- Job: the open upper guard of a saucer-shaped toy drone, over four propellers that draw air through it.
- Datum: the flat seam on the frame's rim, z = 0, on the centre axis; sizes in mm. The rim runs from radius 53.2 to 55.5.
- On the diagonals, at radius 53.8, the rim has 1.6 through holes in lugs 1.7 thick, reached from below, for 1.4 x 5 self-tapping screws.
- Astride each main axis, 4.5 to either side and 53.3 out, are locating holes 1.6 across and 2.1 deep.
- On each main axis a soft sensor sleeve, 5.2 across, lies in an open-topped bed, from radius 48.5 to 54.5, its top at z -3.1. The guard must stop it rising.
- Propellers: 36 across, axes at radius 32.4 on the diagonals, tops at z -0.2.
- Loads: 15 N down on the crown. An 8.6 rod must not pass.
- Height: up to z 30. Bright silver look, indoor use.
- Quantity: 200,000 a year.

A pat of 15 N decides the shape. A flat cross of these spokes would see over 200 MPa, so the guard is a 1.2 mm shell on a sphere of 92 mm radius, rising 22.5 mm. Four 3.7 mm spokes run from the crown to the screw bosses, four narrower ones lie between them, and each has a rib beneath.

Five rings, 1.9 mm wide, keep the rod out: the widest opening passes about 8.4 mm. The rest stays open for air.

It is injection moulded in ABS and metallised. The windows are cut along the mould's pull and widen downward by two degrees, so no slides are needed and the piece stays on the core for ejection.

Eight tapered pins enter the rim by 1.8 mm. Four fingers reach down to z -3.1 and end on the sleeves, which stops them rising without lifting the seam. Eight shallow notches break the skirt beside the sensors.

The model, in build123d:

```python
"""Dome. Here z = 0 is the ground under the drone; the seam, the brief's datum, lies at z = 27.8."""

import math
from build123d import *

RIM_R = 55.5
HEIGHT = 50.3
SEAM = 27.8  # the dome meets the frame
DRAFT = 1
LEAN = math.tan(math.radians(DRAFT))
DIAGONAL = 45
PILOT_D = 1.1
BOSS_D = 3
RIM_SCREW_R = 53.8
DOME_SPHERE = 92
DOME_WALL = 1.2
DOME_CORNER = 1.3
CROWN_R = 4
DOME_RINGS, DOME_RING_W = (11, 18.5, 26, 35.4, 45), 1.9
DOME_BAND_R = 52.4  # inner edge of the outermost band
BROAD_SPOKE, NARROW_SPOKE = 3.7, 2.4
WINDOW_CORNER, WINDOW_EDGE, WINDOW_DRAFT = 0.7, 0.25, 2  # the windows widen downward, toward the mould's core
SPOKE_RIB_W, SPOKE_RIB_H = 1, 0.7  # under each spoke
NOTCH_FROM, NOTCH_TO, NOTCH_H, NOTCH_CORNER = 11.5, 33, 2.8, 0.8  # degrees each side of an eye; height; upper corners
PIN_D, PIN_R, PIN_T, PIN_Z = 1.5, 53.3, 4.5, 26  # pilot pins astride each eye holder
FINGER_FROM, FINGER_W = 50.8, 1.5  # ends on top of each rim sleeve and stops it rising in its bed, without lifting the seam
DOME_PILOT_DEEP = 3.8
EYE_Z, EYE_R = 22.1, 54.5  # axis and front face of each rim sleeve
SLEEVE_D = 5.2
UP = (Align.CENTER, Align.CENTER, Align.MIN)
OUTWARD = (Align.MIN, Align.CENTER, Align.MIN)


def turned(angle, u, t=0):
    """x and y of a point that lies u outward and t sideways along the ray at that angle."""
    c, s = math.cos(math.radians(angle)), math.sin(math.radians(angle))
    return u * c - t * s, u * s + t * c


def dome_z(r, under=0):
    """Height of the dome's sphere at radius r, or of one that lies so far under it."""
    return HEIGHT - DOME_SPHERE + math.sqrt((DOME_SPHERE - under) ** 2 - r * r)


def radial_plane(angle):
    return Plane(origin=(0, 0, 0), x_dir=(*turned(angle, 1), 0), z_dir=(*turned(angle, 0, -1), 0))


def at_height(shapes, z):
    return shapes.filter_by(lambda s: abs(s.bounding_box().min.Z - z) < 1e-3 and s.bounding_box().size.Z < 1e-3)


def dome_windows():
    """The openings of one quarter, between two broad spokes."""
    with BuildSketch() as windows:
        Circle(DOME_BAND_R)
        for r in reversed(DOME_RINGS):
            Circle(r + DOME_RING_W / 2, mode=Mode.SUBTRACT)
            Circle(r - DOME_RING_W / 2)
        Circle(CROWN_R, mode=Mode.SUBTRACT)
        with Locations((0, BROAD_SPOKE / math.sqrt(2))):
            Rectangle(RIM_R, RIM_R, rotation=DIAGONAL, align=(Align.MIN, Align.MIN), mode=Mode.INTERSECT)
        with Locations((0, DOME_RINGS[0])):
            Rectangle(NARROW_SPOKE, RIM_R, align=(Align.CENTER, Align.MIN), mode=Mode.SUBTRACT)
        fillet(windows.vertices(), WINDOW_CORNER)
    return windows.sketch


def dome_openings():
    """The windows of one quarter as drafted bodies, each from its own highest edge down."""
    with BuildPart() as openings:
        for window in dome_windows().faces():
            radii = [math.hypot(v.X, v.Y) for v in window.vertices()]
            top, bottom = dome_z(min(radii)) + 0.2, dome_z(max(radii), DOME_WALL + SPOKE_RIB_H) - 0.2
            extrude(Plane.XY.offset(top) * window, top - bottom, dir=(0, 0, -1), taper=-WINDOW_DRAFT)
    return openings.part


def dome_notches():
    """The two slots between skirt and rim that flank one eye."""
    with BuildPart() as notches:
        for start in (90 + NOTCH_FROM, 90 - NOTCH_TO):
            with BuildSketch(radial_plane(start)):
                with Locations((RIM_R - DOME_WALL / 2, SEAM + NOTCH_H)):
                    Rectangle(DOME_WALL + 1, NOTCH_H + 1, align=(Align.CENTER, Align.MAX))
            revolve(revolution_arc=NOTCH_TO - NOTCH_FROM)
        fillet(at_height(notches.edges().filter_by(GeomType.LINE), SEAM + NOTCH_H), NOTCH_CORNER)
    return notches.part


def spoke_rib(start):
    """Follows the sphere under a spoke, from that radius out to the band."""
    first, last = (math.asin(r / DOME_SPHERE) for r in (start, DOME_BAND_R + 1.5))
    root, tip, centre = DOME_SPHERE - DOME_WALL / 2, DOME_SPHERE - DOME_WALL - SPOKE_RIB_H, (0, 0, HEIGHT - DOME_SPHERE)
    with BuildPart() as rib:
        with BuildSketch(Plane(origin=centre, x_dir=(0, 1, 0), z_dir=(math.cos(first), 0, -math.sin(first)))):
            Polygon((0.05 - SPOKE_RIB_W / 2, tip), (SPOKE_RIB_W / 2 - 0.05, tip), (SPOKE_RIB_W / 2 + 0.05, root), (-SPOKE_RIB_W / 2 - 0.05, root), align=None)
        revolve(axis=Axis(centre, (0, 1, 0)), revolution_arc=math.degrees(last - first))
    return rib.part


def dome_posts():
    """Screw bosses, pilot pins and the fingers over the eyes; all run up into the roof."""
    roof = dome_z(FINGER_FROM)
    with BuildPart() as posts:
        with PolarLocations(PIN_R, 4), Locations((0, PIN_T), (0, -PIN_T)):
            with Locations((0, 0, PIN_Z)):
                Cone(PIN_D / 2 - 0.12, PIN_D / 2, roof - PIN_Z, align=UP)
            with Locations((0, 0, SEAM + 0.2)):  # web to the skirt
                Box(1.3, 0.9, roof - SEAM, align=OUTWARD)
        chamfer(at_height(posts.edges(), PIN_Z), 0.3)
        with Locations((0, 0, SEAM)), PolarLocations(RIM_SCREW_R, 4, DIAGONAL):
            Cone(BOSS_D / 2 - 0.04, BOSS_D / 2 + 0.04, roof - SEAM, align=UP)
        with BuildPart() as fingers:
            with BuildSketch(Plane.XY.offset(roof)):
                with PolarLocations(FINGER_FROM, 4):
                    Rectangle(EYE_R - FINGER_FROM, FINGER_W, align=(Align.MIN, Align.CENTER))
            extrude(amount=EYE_Z + SLEEVE_D / 2 - roof, taper=DRAFT)
            chamfer(fingers.edges().group_by(Axis.Z)[0], 0.2)
        with Locations((0, 0, HEIGHT - DOME_SPHERE)):
            Sphere(DOME_SPHERE - DOME_WALL / 2, rotation=(0, 0, DIAGONAL / 2), mode=Mode.INTERSECT)
    return posts.part


skirt = dome_z(RIM_R) - SEAM
outer, inner = RIM_R - skirt * LEAN, RIM_R - DOME_WALL - skirt * LEAN
with BuildPart() as dome:
    with BuildSketch(radial_plane(DIAGONAL)) as section:
        with BuildLine():
            RadiusArc((0, HEIGHT), (outer, dome_z(outer)), DOME_SPHERE)
            Polyline((outer, dome_z(outer)), (RIM_R, SEAM), (RIM_R - DOME_WALL, SEAM), (inner, dome_z(inner, DOME_WALL)))
            RadiusArc((0, HEIGHT - DOME_WALL), (inner, dome_z(inner, DOME_WALL)), DOME_SPHERE - DOME_WALL)
            Line((0, HEIGHT - DOME_WALL), (0, HEIGHT))
        make_face()
        fillet(section.vertices().sort_by(Axis.X)[-2], DOME_CORNER)
    revolve()
    with PolarLocations(0, 4):
        add(dome_notches(), mode=Mode.SUBTRACT)
        add(spoke_rib(DOME_RINGS[0] - DOME_RING_W))
    with PolarLocations(0, 4, DIAGONAL):
        add(spoke_rib(SPOKE_RIB_W / 4))
    add(dome_posts())
    with Locations((0, 0, SEAM)), PolarLocations(RIM_SCREW_R, 4, DIAGONAL):
        Cylinder(PILOT_D / 2, DOME_PILOT_DEEP, align=UP, mode=Mode.SUBTRACT)
        Cone(PILOT_D / 2 + 0.2, PILOT_D / 2, 0.3, align=UP, mode=Mode.SUBTRACT)
    with PolarLocations(0, 4):
        add(dome_openings(), mode=Mode.SUBTRACT)
    web = dome.faces().filter_by(GeomType.SPHERE).sort_by(SortBy.AREA)[-1]
    chamfer([e for w in web.inner_wires() for e in w.edges()], WINDOW_EDGE)

result = dome.part
```
